- A robot's welded sheet hood has a 50 mm high slot round its front, through which a safety scanner looks out. This part closes the slot below and behind, and holds up the hood above it.
- Datum: the scanner's axis, on the centre line.
- Hood: outer face 53 ahead, sides 350 out, front corners of radius 100, skin 2 thick. The slot ends on each side 107 behind the datum.
- A roof plate lies 50 above the slot's lower edge and carries the strip of hood over the slot.
- The scanner's housing reaches 40 ahead and stands in a tray 120 wide. The hood is lowered over both.
- The scanner needs a clear view of at least 200 degrees.
- Knocks and handling only; painted with the hood.
- 200 a year.

The slot cuts the hood nearly in two at the front, so the floor has to be structure as well as cover. I make it from one 2 mm DC01 sheet, the same as the skin it is welded to: laser-cut, with two back walls folded up 50 to meet the roof. Floor, walls and roof then form a stiff channel behind the slot.

The floor's edge follows the inside of the skin round both corners. Its middle is open, 124 wide, and 123 between the back corners of the walls, so the hood passes the 120 tray with 1.5 on each side. A strip 8 wide remains ahead of the scanner, 3 clear of its housing.

The walls start beside that opening, 33 behind the axis, and sweep back to the slot's ends. The view is then limited by the ends themselves: 180 + 2 x atan(107 / 348) = 214 degrees. Both bends are straight with an inside radius of 2, so a press brake folds them with standard tools.

The part in FreeCAD (millimetres):

```python
"""Front slot floor. X points ahead, Y left and Z up; the scanner's axis stands at x = 543, y = 0, and z = 0 is the floor's top, level with the slot's lower edge."""

import math

import FreeCAD as App
import Part
from FreeCAD import Vector

BODY_L, BODY_W, CORNER_R = 1192, 700, 100
END_X, SIDE_Y = BODY_L / 2, BODY_W / 2
SKIN_T = 2
SKIN_BEND_R = 2
SLOT_Z0 = 255
SLOT_Z1 = 305
FRONT_SLOT_X = 436
WELL_X0, WELL_X1, WELL_Y = 510, 586, 62  # the opening in which a lidar stands


def outline(inset, t):
    """The body's plan, drawn in by inset, as a plate of thickness t below z = 0."""
    plate = Part.makeBox(BODY_L - 2 * inset, BODY_W - 2 * inset, t, Vector(inset - END_X, inset - SIDE_Y, -t))
    corners = [e for e in plate.Edges if e.BoundBox.ZLength > t / 2]
    return plate.makeFillet(CORNER_R - inset, corners)


def folded(start, out, height, t, r):
    """The section of a sheet that rises to height from the floor's edge, with a bend of inside radius r."""
    def at(x, z):
        return start + out * x + Vector(0, 0, z)

    inner = r - r * math.sqrt(0.5)
    outer = r - (r + t) * math.sqrt(0.5)
    edges = [
        Part.LineSegment(at(r, -t), at(r, 0)).toShape(),
        Part.Arc(at(r, 0), at(inner, inner), at(0, r)).toShape(),
        Part.LineSegment(at(0, r), at(0, height)).toShape(),
        Part.LineSegment(at(0, height), at(-t, height)).toShape(),
        Part.LineSegment(at(-t, height), at(-t, r)).toShape(),
        Part.Arc(at(-t, r), at(outer, outer), at(r, -t)).toShape(),
    ]
    return Part.Face(Part.Wire(edges))


def slot_wall(slot_x):
    """The left back wall of a lidar slot: where it begins, its direction, the normal toward the slot, its length."""
    start, end = Vector(WELL_X0, WELL_Y, 0), Vector(slot_x, SIDE_Y - SKIN_T, 0)
    length = (end - start).Length - 1
    way = (end - start).normalize()
    return start, way, Vector(way.y, -way.x, 0), length


slot_x = FRONT_SLOT_X

start, way, out, length = slot_wall(slot_x)
a = start + out * SKIN_BEND_R
b = a + way * length

half = [
    Vector(WELL_X1, 0, 0),
    Vector(WELL_X1, WELL_Y, 0),
    Vector(a.x + 10, WELL_Y, 0),
    a + out * 5,
    a,
    b,
    b + out * END_X,
    Vector(BODY_L, 0, 0),
]
floor = Part.Face(Part.makePolygon(half + [half[0]])).extrude(Vector(0, 0, -SKIN_T))
floor = floor.common(outline(SKIN_T, SKIN_T))

wall = folded(start, out, SLOT_Z1 - SLOT_Z0, SKIN_T, SKIN_BEND_R).extrude(way * length)
floor = floor.fuse(wall).removeSplitter()
floor = floor.fuse(floor.mirror(Vector(0, 0, 0), Vector(0, 1, 0))).removeSplitter()

result = floor
Part.show(result)
```
